Where a drone's removable wing meets its centre section, both foam ends need a hard face that survives repeated rigging. Measured aft from the leading edge and up from the flat underside, the wing's section is 260 mm long and 33 mm high. Two carbon spars pass through: 11.9 mm in diameter at 70 and 16.5 mm, and 9.9 mm at 180 and 9.2 mm. A connector half of 36 x 14 mm is fixed in the face at 122 and 14 mm, and mates as the wing slides on. A latch pulls the faces together with 200 N. There are two faces at each of two joints, so 2,400 a year.

The spars take the bending, so this part spreads the latch's 200 N over the foam, guides the tubes and holds the connector. Aircraft plywood 3 mm thick is light, bonds well to foam and wears better than it. Laser cutting gives the outline and all openings in one set-up, and paint seals the wood.

The outline is the wing's own section, so the joint is flush. The spar holes are 12.2 and 10.2 mm, which leaves 0.3 mm of play. The tubes are located elsewhere, and a tighter rib would fight them. The smallest bridge of wood, under the rear spar, is 4.1 mm.

The connector's window is 36.3 x 14.3 mm and suits either half. As a flat plate has no hand, one shape serves both sides of both joints.

The part in CadQuery (millimetres):

```python
"""Root rib. Faces one side of a wing's joint, and carries its half of the plug."""

import math
import cadquery as cq

FIT = 0.3  # play across a moulded or laser-cut seat
PLY = 3
CHORD = 260
FOIL = [(200, 150, 22), (1, 4.5, 118), (1, 30, 22), (1, 150, 16), (1, 400, 13.1)]
BACK_SLOPE = sum(angle for _, _, angle in FOIL) - 180
SPARS = [(70, 16.5, 12, 60, 900), (180, 9.2, 10, 79, 530)]  # y, z, diameter, inner end, length
TUBE_PLAY = 0.1
TUBE_FIT = FIT - TUBE_PLAY
WIRE_WAY = (122, 14)
WING_PLUG = (36, 14, 12)  # two power and nine signal pins


def foil_outline():
    """The wing's section from the lower trailing edge round the nose and along its straight back."""
    point, heading = cq.Vector(CHORD, 0), 180
    inward = lambda angle: cq.Vector(math.sin(math.radians(angle)), -math.cos(math.radians(angle)))
    outline = cq.Workplane("YZ").moveTo(CHORD, 0)
    for flat, radius, angle in FOIL:
        along = cq.Vector(math.cos(math.radians(heading)), math.sin(math.radians(heading)))
        end = point + along * flat
        centre = end + inward(heading) * radius
        middle = centre - inward(heading - angle / 2) * radius
        heading -= angle
        point = centre - inward(heading) * radius
        outline = outline.lineTo(end.x, end.y).threePointArc((middle.x, middle.y), (point.x, point.y))
    back_z = point.y - (CHORD - point.x) * math.tan(math.radians(BACK_SLOPE))
    return outline.lineTo(CHORD, back_z).close()


rib = foil_outline().extrude(PLY)

for y, z, d, *_ in SPARS:
    rib = rib.cut(cq.Workplane("YZ").center(y, z).circle((d + TUBE_FIT) / 2).extrude(PLY))

rib = rib.cut(
    cq.Workplane("YZ").center(*WIRE_WAY).rect(WING_PLUG[0] + FIT, WING_PLUG[1] + FIT).extrude(PLY)
)

result = rib
```
